- Holds a left thigh stump in its liner and passes the load to a prosthetic knee.
- Datum: centre of the end cup's lower face; z up, mm.
- Limb in its liner: about 113 × 107 at z 130 and 128 × 116 at z 190.
- End cup outside: deck at z 25, cone of 22° half angle, radius 41.5 at its rim, z 56.
- Wedge inside: parallel cone, radius 36.6 at z 56, floor at z 32. Four M5 on a 28 circle draw it down.
- A 7 mm liner pin passes on the axis.
- Four M4 tips from the cup enter square to the cone at z 45.5, 17.5° either side of front and back.
- Brim: below z 220 at the groin, below 270 outside.
- Load: 1,000 N, and about 181 Nm when the locked knee slips.
- Worn against the liner all day. Five a year, each to one wearer's cast.

Every socket follows another cast, so I vacuum-form polypropylene sheet over it. The wall is 5 mm.

Polypropylene creeps under a screw head. The end is therefore a cone that cup and wedge squeeze over its whole area. Forming leaves the outside uneven, so 0.5 mm is turned off there, which makes the squeezed wall 4.5 mm. The cut runs out between z 58 and 59, above the cup's rim, so no sharp step lies at its edge.

The floor spans z 26.5 to 31. It touches neither the deck nor the wedge's floor, so the cones take all the squeeze and the wedge can be drawn further later.

The floor has a 10.5 mm hole for the pin and four of 5.5 mm for the wedge's screws. Four 4.5 mm holes in the cone take the M4 tips, which stop the socket turning. The brim is low at the groin and rises outward to a blunt peak at z 244. Square edges on its 5 mm wall would chafe the groin and cut the liner, so the inner and the outer edge are rounded to 2 mm all the way round. About 1 mm of flat is left between them.

The model, in FreeCAD:

```python
"""Thigh socket left."""

import math

import FreeCAD as App
import Part
from FreeCAD import Vector

SIDES = (-1, 1)  # the wearer's sides, as the sign of x
CLEAR = {2.5: 2.9, 3: 3.4, 4: 4.5, 5: 5.5, 6: 6.6}
END_WALL = 3.5
END_DECK = 25
CONE_Z = 56
CONE_R = 42
CONE_ANGLE = 22
CONE_STEP = 0.1
CONE_RUN_OUT = 6
SOCKET = [*((CONE_Z + up, *(way * (CONE_R + CONE_STEP + up * math.tan(math.radians(CONE_ANGLE))) for way in 2 * SIDES)) for up in (0, CONE_RUN_OUT)),
          (86, -51, 55, -50, 54), (130, -58, 65, -55, 62), (190, -65, 73, -59, 67), (262, -70, 78, -63, 71)]
SOCKET_WALL, SOCKET_CORNER, SOCKET_BRIM, BRIM_EDGE_R = 5, 5, [(-90, 196), (0, 206), (95, 262)], 2  # both edges of the brim are rounded, which also blunts its peak
WEDGE_GAP = 1
PIN_WAY = 10.5
CONE_SKIM, SKIM_RISE = 0.5, 2  # turned off the formed end, so that the squeezed wall is 4.5 within 0.1; the cut runs out above the cup
SOCKET_Z, WEDGE_Z = END_DECK + WEDGE_GAP, END_DECK + 2 * WEDGE_GAP + SOCKET_WALL
CUP_SCREW_Z = 44
CUP_SCREW_TURN = 17.5
THIGH_LOCK = dict(pcd=28)
FAR = 400


def spline(points, start, end):
    """A cubic curve through points at parameters 0, 1, 2 and so on, with the given derivatives at its ends."""
    n = len(points) - 1
    first, last = points[0] + start * (1 / 3), points[-1] - end * (1 / 3)
    mids = [3.5] + [4.0] * (n - 3) + [3.5]
    sums = [p * 6 for p in points[1:-1]]
    sums[0] = sums[0] - first * 1.5
    sums[-1] = sums[-1] - last * 1.5
    for k in range(1, n - 1):
        f = 1 / mids[k - 1]
        mids[k] -= f
        sums[k] = sums[k] - sums[k - 1] * f
    poles = [sums[-1] * (1 / mids[-1])]
    for k in range(n - 3, -1, -1):
        poles.append((sums[k] - poles[-1]) * (1 / mids[k]))
    curve = Part.BSplineCurve()
    curve.buildFromPolesMultsKnots([points[0], first, *poles[::-1], last, points[-1]], [4] + [1] * (n - 1) + [4], [float(k) for k in range(n + 1)], False, 3)
    return curve


def oval(z, x0, x1, y0, y1, mid):
    """The outline across Z at z: x0 to x1 wide at y = mid, y0 to y1 deep."""
    x, half, edges = (x0 + x1) / 2, (x1 - x0) / 2, []
    turns = [k * math.pi / 400 for k in range(401)]
    for high in (y1 - mid, y0 - mid):
        fine = [Vector(x + half * math.cos(t), mid + high * math.sin(t), z) for t in turns]
        run = [0]
        for a, b in zip(fine, fine[1:]):
            run.append(run[-1] + (b - a).Length)
        points, i = [fine[0]], 0
        for k in range(1, 12):
            s = run[-1] * k / 12
            while run[i + 1] <= s:
                i += 1
            points.append(fine[i] + (fine[i + 1] - fine[i]) * ((s - run[i]) / (run[i + 1] - run[i])))
        points.append(fine[-1])
        way = Vector(0, math.copysign(run[-1] / 12, high), 0)
        edges.append(spline(points, way, way * -1).toShape())
    return Part.Wire(edges)


def even(rows):
    """Rows at even steps, on curves that pass through the given ones and never overshoot them."""
    steps = [math.hypot(b[0] - a[0], max(abs(v - u) for u, v in zip(a[1:5], b[1:5]))) for a, b in zip(rows, rows[1:])]
    rates = [[(v - u) / h for u, v in zip(a, b)] for a, b, h in zip(rows, rows[1:], steps)]
    slopes = [rates[0], *([2 * p * q / (p + q) if p * q > 0 else 0 for p, q in zip(a, b)] for a, b in zip(rates, rates[1:])), rates[-1]]
    out, count = [], min(max(round(sum(steps) / 15), 20), 40)
    for i in range(count):
        s, k = i * sum(steps) / (count - 1), 0
        while k < len(steps) - 1 and s > steps[k]:
            s, k = s - steps[k], k + 1
        t, h = s / steps[k], steps[k]
        out.append([(1 + 2 * t) * (1 - t) ** 2 * a + t * (1 - t) ** 2 * h * p + t * t * (3 - 2 * t) * b + t * t * (t - 1) * h * q
                    for a, b, p, q in zip(rows[k], rows[k + 1], slopes[k], slopes[k + 1])])
    return out


def body(rows, wall=0.0):
    """A smooth solid through rows. With wall: the room inside it."""
    near = [(rows[max(k - 1, 0)], rows[min(k + 1, len(rows) - 1)]) for k in range(len(rows))]
    rows = [(r[0], *(r[i] + wall * math.hypot(1, (b[i] - a[i]) / (b[0] - a[0])) * (1 if i % 2 else -1) for i in range(1, 5)), (r[3] + r[4]) / 2)
            for r, (a, b) in zip(rows, near)]
    return Part.makeLoft([oval(*r) for r in even(rows)], True, False, False, 8)


def ring(pcd, count, start=45):
    return [(pcd / 2 * math.cos(a), pcd / 2 * math.sin(a)) for a in (math.radians(start + 360 * k / count) for k in range(count))]


def Round(d, z0, z1, x=0, y=0):
    """A cylinder of diameter d from z0 to z1."""
    return Part.makeCylinder(d / 2, z1 - z0, Vector(x, y, z0))


def above(brim, top=FAR):
    """All that lies over a brim, which rises toward +x."""
    start, mid, end = [Vector(x, -FAR, z) for x, z in brim]
    arc = Part.Arc(start, mid, end).toShape()
    sides = Part.makePolygon([end, Vector(end.x, -FAR, top), Vector(start.x, -FAR, top), start])
    return Part.Face(Part.Wire([arc, *sides.Edges])).extrude(Vector(0, 2 * FAR, 0))


def cone(z, inward=0):
    """The radius at z of the thigh socket's cone, or of a cone that lies so far inward of it."""
    slope = math.radians(CONE_ANGLE)
    return CONE_R - (CONE_Z - z) * math.tan(slope) - inward / math.cos(slope)


def bowl(floor, inward, corner, top=CONE_Z):
    """Such a cone, solid from a floor with a round corner up to top."""
    part = Part.makeCone(cone(floor, inward), cone(top, inward), top - floor, Vector(0, 0, floor))
    return part.makeFillet(corner, [e for e in part.Edges if e.CenterOfMass.z < floor + 0.01])


def cup_screws():
    """Two in front and two behind, square to the cone: they are screwed into the end cup, key the socket with their tips, and end short of the wedge."""
    seat = App.Placement(Vector(0, -cone(CUP_SCREW_Z, -END_WALL), CUP_SCREW_Z), App.Rotation(Vector(1, 0, 0), 90 + CONE_ANGLE))
    return [App.Placement(Vector(0, 0, 0), App.Rotation(Vector(0, 0, 1), half + side * CUP_SCREW_TURN)) * seat for half in (0, 180) for side in SIDES]


WEDGE_SCREWS, CUP_SCREW_DEPTH = ring(THIGH_LOCK["pcd"], 4), END_WALL + SOCKET_WALL + 1


def limb_cast():
    """The left thigh in its liner, and below z 56 a cone that makes room for the wedge: the socket is formed over this."""
    return body(SOCKET, SOCKET_WALL).fuse(bowl(SOCKET_Z + SOCKET_WALL, SOCKET_WALL, SOCKET_CORNER))


def make_thigh_socket_left():
    skim_z = CONE_Z + SKIM_RISE
    skim_r = cone(skim_z, CONE_SKIM)
    # the skim runs out at 45 degrees
    socket = body(SOCKET).common(Part.makeCone(skim_r, skim_r + FAR, FAR, Vector(0, 0, skim_z)))
    socket = socket.fuse(bowl(SOCKET_Z + CONE_SKIM, CONE_SKIM, SOCKET_CORNER + SOCKET_WALL - CONE_SKIM, skim_z))
    socket = socket.cut(limb_cast())
    socket = socket.cut(above(SOCKET_BRIM))
    brim = max(socket.Faces, key=lambda f: f.CenterOfMass.z)
    socket = socket.makeFillet(BRIM_EDGE_R, brim.Edges)
    holes = [Round(PIN_WAY, SOCKET_Z, WEDGE_Z)]
    holes += [Round(CLEAR[5], SOCKET_Z, WEDGE_Z, x, y) for x, y in WEDGE_SCREWS]
    holes += [Round(CLEAR[4], -CUP_SCREW_DEPTH, 0).transformed(place.toMatrix()) for place in cup_screws()]
    for hole in holes:
        socket = socket.cut(hole)
    return socket


result = make_thigh_socket_left()
Part.show(result)
```
